- Holds an obstacle radar on the front of a level steel tube.
- Datum: the tube's centre, at mid-length. The tube is 32 mm across and can be welded.
- The radar is 124 mm wide, 88 mm high and 45 mm deep, and weighs 0.4 kg. Its middle lies 23 mm below the datum, and its cable leaves downward.
- Two M5 threads in its back, 45 mm to each side and 43 mm below the datum, are screwed from behind.
- A branch may push it back with 500 N, even at its lower edge.
- Outdoors on a vehicle.
- One hundred a year.

The radar's threads lie below the tube, so a flat plate against the tube's front is enough. The screw heads sit behind it with about 23 mm free under the tube, room for a key.

I cut it from 4 mm S235, which welds to the tube. A push of 500 N at the radar's lower edge acts 67 mm below the line where plate and tube touch. Over a width of 176 mm that bends the plate with 33,500 / (176 × 4² / 6) = 71 MPa.

The plate reaches 26 mm past the radar on both sides for a long seam, and 29 mm above the tube's centre, so that welds can run above and below the line of contact. Downward it tapers to the radar's own width and ends 2 mm short of its lower edge, clear of the cable. Corners are rounded to 8 mm.

The part in build123d (millimetres):

```python
"""Hoop bracket. y is up and z forward; the origin lies on the plate's back, behind the radar's middle: 23 below the tube's centre and 16 in front of it."""

from build123d import *

CLEAR = {3: 3.4, 4: 4.5, 5: 5.5, 6: 7, 8: 9, 10: 11, 12: 13.5, 16: 17.5}
HOOP_RADAR_SCREWS = [(-45, -20), (45, -20)]


def both_sides(*half):
    """The corners of a symmetric outline, from its right half."""
    return [*half, *((-c[0], *c[1:]) for c in reversed(half) if c[0])]


def outline(*corners):
    """A sketch through corners (x, y) or (x, y, radius)."""
    with BuildSketch(mode=Mode.PRIVATE) as sketch:
        Polygon(*[c[:2] for c in corners], align=None)
        for x, y, r in (c for c in corners if len(c) == 3):
            fillet(sketch.vertices().sort_by_distance((x, y, 0))[0], r)
    return sketch.sketch


def holes(d, points=((0, 0),)):
    with Locations(*points):
        Circle(d / 2, mode=Mode.SUBTRACT)


with BuildPart() as bracket:
    with BuildSketch():
        add(outline(*both_sides((62, -42, 8), (88, 10, 8), (88, 52, 8))))
        holes(CLEAR[5], HOOP_RADAR_SCREWS)
    extrude(amount=4)

result = bracket.part
```
